Inside a toy robot's turning head one part serves as bearing, motor bed and roof over the neck. Datum: turn axis, and z 0 on the fixed plate below; x left, y rear.

- Fixed plate: x ±12, y -15 to 12, 2.5 mm thick, its rear corners rounded to 8 mm. From it rises an 18 mm post. A toothed sector starts at z 3.3, its hub at 6.3.
- Head shell: bosses at z 0.2, (±32.5, 8) and (±29.5, 34), with 4.2 mm spigots.
- Neck's recess in that shell, to be roofed at z 0.2: x ±29 from y -29 to 14, narrowing to ±26 at y 26, and on to y 64. The head cap's bosses, 6 mm across, pass the roof at (±35, -9) and (±31.5, 47).
- Motor 20.1 x 15.1 x 25 mm, lying flat along x from -4.5, axis at y -33.9, z 10.2.
- Gear pin 2 x 16 mm at (-15, -20.7); pinion from z 2.2, 7.3 mm across.
- Gear cover: screwed at z 13.7, (-25.5, -30) and (23, -18).
- Leaf switch seat z 10.5: peg (14, 16.5), screw (17.8, 16.5).
- Thread-forming screws: 2.6 x 8 mm, the switch's 2 x 8 mm.
- Turn ±45 degrees; stop just beyond.
- Shade an infrared lamp from its receiver, either side of x 0, ahead of y -37.6, below.
- Lifting load 12 N. 50,000 a year.

So many neighbours share one plane that a flat plate with everything standing on it is the simplest answer. I mould it in ABS, 2.45 mm thick, so that its top is the motor's bed. Posts and ribs stand in one mould half.

The bearing is a plain collar round the post, about 6 mm high with 0.1 mm of play on each side. It ends 0.2 mm under the sector's hub, which keeps the head from lifting off. Two ribs trap the motor's ends, so the worm's thrust can't move it. A small boss below the plate seats the gear pin.

Two lugs hang beneath and meet the fixed plate's sides at 48 degrees, 3 past the working range. Two posts carry the gear cover and one stand the switch. At the front a thin blade hangs down to z -7.8 between lamp and receiver, and stops 0.3 mm short of their board. Four sockets take the shell's spigots and so set the bearing true to the head.

The model, in build123d:

```python
"""Head frame. Roof of the neck's recess, bearing of the head and bed of its motor.
Drawn from the robot's origin, on the floor under the wheels' axle: the brief's datum lies at (0, -108, 129.3)."""

import math
from build123d import *

DRAFT = 0.75
PLAY = 0.2
PILOT = 2.05
CLEAR = 2.9
BOSS = 5.6
SOCKET = (4.35, 1.05)
LEVER_L = 12
KNOB_R = 1.5
SWITCH_HOLES = (-2, -5.8)
SWITCH_GAP = 0.5
BOARD_T = 1.6
NECK_Y = -108
OVERRUN = 3
CARRIER_Z = (126.8, 129.3)
CARRIER_X = 12
POST_R = 9
TUNNEL_X = 26
TUNNEL_STEP = -44
FRAME_Z = CARRIER_Z[1] + PLAY
FRAME_SCREWS = [(32.5, -100), (29.5, -74)]
HEAD_BOARD_AT = (0, -144, 118.3)
BAFFLE = (-159.5, 121.5)  # front and foot of the blade between infrared lamp and receiver
MODULE = 0.5
PIN_D = 2
PINION_SHIFT, WHEEL_SHIFT = 0.3, -0.1
COMPOUNDS = [(30, 10, 2.5, 4), (30, 12, 3, 5.3), (40, 12, 3, 6.5)]  # teeth and widths of wheel and pinion
HEAD_SECTOR = 90
WORM_R = 3.1
WORM_MESH = 6
WORM_START = (2, 3)
WORM_LEAD = math.pi * MODULE
MOTOR_FLATS = 15.1
MOTOR_L = 25


def centres(pinion, wheel, module=MODULE):
    return module * ((pinion + wheel) / 2 + PINION_SHIFT + WHEEL_SHIFT)


def polar(radius, degrees, centre=(0, 0)):
    return (centre[0] + radius * math.cos(math.radians(degrees)), centre[1] + radius * math.sin(math.radians(degrees)))


TURN, TURN_AXIS, TURN_ANGLE, TURN_Z, SECTOR_Z = 45, (0, NECK_Y), -126, 139.5, (132.6, 135.6, 137.4)
COLLAR_R = 14.5
COLLAR_Z = (139.6, 141.8, 145.8)
FRAME_TOP = TURN_Z - MOTOR_FLATS / 2
TURN_IDLER = polar(centres(COMPOUNDS[2][1], HEAD_SECTOR), TURN_ANGLE, TURN_AXIS)
TURN_MOTOR = (TURN_IDLER[0] + WORM_START[1] + WORM_MESH + WORM_LEAD, TURN_IDLER[1] - WORM_R - MODULE * COMPOUNDS[2][0] / 2 - 0.05)
TURN_PIN_Z, TURN_POSTS, TURN_POST_Z = 128.4, [(-25.5, -138), (23, -126)], 143


def tan(degrees):
    return math.tan(math.radians(degrees))


def both(points):
    """The points and their mirror images on the right side."""
    return [(side * x, *rest) for x, *rest in points for side in (1, -1)]


def box(x0, x1, y0, y1, z0, z1):
    return Solid.make_box(abs(x1 - x0), abs(y1 - y0), abs(z1 - z0), Plane((min(x0, x1), min(y0, y1), min(z0, z1))))


def peg(x, y, z0, z1, d, draft=DRAFT):
    """A round boss or core pin, d across at z0 and thinner towards z1."""
    plane, long = Plane((x, y, z0), x_dir=(0.6, 0.8, 0), z_dir=(0, 0, z1 - z0)), abs(z1 - z0)
    return Solid.make_cone(d / 2, d / 2 - long * tan(draft), long, plane) if draft else Solid.make_cylinder(d / 2, long, plane)


def rib(x0, x1, y0, y1, z0, z1, draft=DRAFT):
    """A block of this size at z0, drafted towards z1."""
    (x0, x1), (y0, y1), less = sorted((x0, x1)), sorted((y0, y1)), abs(z1 - z0) * tan(draft)
    way = math.copysign(1, z1 - z0)
    corner = Plane((x0, y1 if way > 0 else y0, z0), x_dir=(1, 0, 0), z_dir=(0, -way, 0))
    return Solid.make_wedge(x1 - x0, abs(z1 - z0), y1 - y0, less, less, x1 - x0 - less, y1 - y0 - less, corner)


def drafted(outline, z0, z1, draft=DRAFT):
    """A solid from outline(inset) at z0, drafted towards z1."""
    return Solid.make_loft([Pos(0, 0, z0) * outline(0), Pos(0, 0, z1) * outline(abs(z1 - z0) * tan(draft))], ruled=True)


def rounded(corners, inset=0):
    """A closed outline through corners (x, y, radius), anticlockwise, moved inwards by inset."""
    arcs = []
    for before, here, after in zip(corners[-1:] + corners[:-1], corners, corners[1:] + corners[:1]):
        p = Vector(*here[:2])
        a, b = (p - Vector(*before[:2])).normalized(), (Vector(*after[:2]) - p).normalized()
        turn = math.atan2(a.cross(b).Z, a.dot(b))
        middle = Vector(-a.Y - b.Y, a.X + b.X).normalized()
        p += middle * (inset / math.cos(turn / 2))
        r = max(here[2] - math.copysign(1, turn) * inset, 0.3) if here[2:] and here[2] else 0
        back = r * abs(math.tan(turn / 2))
        arcs.append((p - a * back, p + middle * math.copysign(r / math.cos(turn / 2) - r, turn), p + b * back, r))
    edges = []
    for (start, mid, end, r), following in zip(arcs, arcs[1:] + arcs[:1]):
        edges += ([Edge.make_three_point_arc(start, mid, end)] if r else []) + [Edge.make_line(end, following[0])]
    return Wire(edges)


def block(corners, z0, z1, inset=0, draft=DRAFT):
    """A drafted solid on a rounded outline."""
    return drafted(lambda less: rounded(corners, inset + less), z0, z1, draft)


def symmetric(half):
    """A whole outline from the corners of its left half, listed from front to rear."""
    return list(half) + [(-x, *rest) for x, *rest in reversed(half) if x]


def wrap(circles, inset=0):
    """The outline of a band round circles (x, y, radius), listed anticlockwise."""
    normals = []
    for a, b in zip(circles, circles[1:] + circles[:1]):
        normals.append(math.degrees(math.atan2(b[1] - a[1], b[0] - a[0]) - math.acos((a[2] - b[2]) / math.dist(a[:2], b[:2]))))
    edges = []
    for k, (a, b) in enumerate(zip(circles, circles[1:] + circles[:1])):
        turn = (normals[k] - normals[k - 1]) % 360
        edges.append(Edge.make_three_point_arc(*(polar(a[2] - inset, normals[k - 1] + turn * f, a) for f in (0, 0.5, 1))))
        edges.append(Edge.make_line(polar(a[2] - inset, normals[k], a), polar(b[2] - inset, normals[k], b)))
    return Wire(edges)


def lobe(circles, z0, z1, inset=0, draft=DRAFT):
    """A drafted solid round circles."""
    return drafted(lambda less: wrap(circles, inset + less), z0, z1, draft)


def turned(*points):
    """A profile of (radius, z) revolved about Z."""
    return Solid.revolve(Face(Wire.make_polygon([(r, 0, z) for r, z in points])), 360, Axis.Z)


def pilot(x, y, z0, z1):
    """The cored hole for a screw that enters at z0, with its lead-in."""
    way, deep = math.copysign(1, z1 - z0), abs(z1 - z0)
    return Pos(x, y, z0) * turned((0, -way * 0.01), (PILOT / 2 + 0.3, -way * 0.01), (PILOT / 2 + 0.03, way * 0.4), (PILOT / 2 + 0.03 - deep * tan(0.55), way * deep), (0, way * deep))


def seat(x, y, z, way, deep):
    """The socket for a spigot, and the screw's hole on through the piece."""
    return peg(x, y, z, z + way * SOCKET[1], SOCKET[0], 0) + peg(x, y, z, z + way * deep, CLEAR, 0)


def column(x, y, z0, z1, d):
    """A drafted column that ends d across at z1."""
    return peg(x, y, z0, z1, d + 2 * abs(z1 - z0) * tan(DRAFT))


def switch_at(x, y, z, angle):
    """The place of a switch whose lever points along angle, with its free knob at x, y."""
    return Location((x, y, z), angle) * Pos(-LEVER_L, 0, 0)


def switch_stand(place, high):
    """The boss that a switch is screwed to, and the peg that clocks it."""
    pin, screw = SWITCH_HOLES
    return place * (lobe([(screw, 0, 2), (pin, 0, 1.3)], 0, -high, draft=-0.55) + peg(pin, 0, 0, 2, 1.95, 3))


def switch_pilot(place, deep=5):
    return place * peg(SWITCH_HOLES[1], 0, 0.01, -deep, 1.62, 0.55)


def cut(*tools):
    add(list(tools), mode=Mode.SUBTRACT)


def pin_seat(x, y, z0, z1):
    return Pos(x, y, z0) * turned((0, 0), (PIN_D / 2 + 0.3, 0), (PIN_D / 2 + 0.01, math.copysign(0.4, z1 - z0)), (PIN_D / 2 + 0.01, z1 - z0), (0, z1 - z0))


TURN_SWITCH_AT = switch_at(0, NECK_Y + COLLAR_R + SWITCH_GAP + KNOB_R, COLLAR_Z[0] + PLAY, 180)

top, (x, y), pinion_z = FRAME_TOP, TURN_MOTOR, TURN_Z - 1.5 - COMPOUNDS[2][3] - PLAY
plan = symmetric([(23, -150, 3), (30.8, -134, 6), (30.8, -106, 1), (36, -104, 2), (36, -96, 2), (33, -88, 10), (33, -70, 2), (TUNNEL_X + 1.8, -66, 2), (TUNNEL_X + 1.8, TUNNEL_STEP + 1.8, 4)])
with BuildPart() as frame:
    add(block(plan, FRAME_Z, top, draft=0))
    add([peg(*TURN_AXIS, top, SECTOR_Z[1] - PLAY, 2 * POST_R + 4), peg(*TURN_IDLER, FRAME_Z + 0.5, TURN_PIN_Z - 1.2, 4.6, 0)])
    add([column(*at, top - 0.5, TURN_POST_Z, BOSS) for at in TURN_POSTS])
    add([rib(x + k, x + k + way * 1.6, y - 6, y + 6, top, TURN_Z - 3.8) for k, way in ((-0.05, -1), (MOTOR_L + 0.05, 1))])
    add([switch_stand(TURN_SWITCH_AT, TURN_SWITCH_AT.position.Z - top + 0.5), rib(-0.8, 0.8, BAFFLE[0], HEAD_BOARD_AT[1] - BOARD_T - 0.3, FRAME_Z, BAFFLE[1]), box(-3, 3, BAFFLE[0] - 0.1, -149, FRAME_Z, top)])
    # Stop lugs that meet the sides of the carrier, which is the fixed plate
    add([Location((*TURN_AXIS, 0), side * (TURN + OVERRUN)) * box(side * CARRIER_X, side * (CARRIER_X + 9), -14, -7.5, CARRIER_Z[0] + PLAY, FRAME_Z + 0.5) for side in (1, -1)])
    cut(peg(*TURN_AXIS, FRAME_Z, SECTOR_Z[1], 2 * POST_R + PLAY, 0.55), peg(*TURN_IDLER, pinion_z, top, 8.4, 0), pin_seat(*TURN_IDLER, pinion_z, TURN_PIN_Z - 0.1), switch_pilot(TURN_SWITCH_AT),
        *[seat(*at, FRAME_Z, 1, top - FRAME_Z) for at in both(FRAME_SCREWS)], *[pilot(*at, TURN_POST_Z, top) for at in TURN_POSTS])

result = frame.part
```
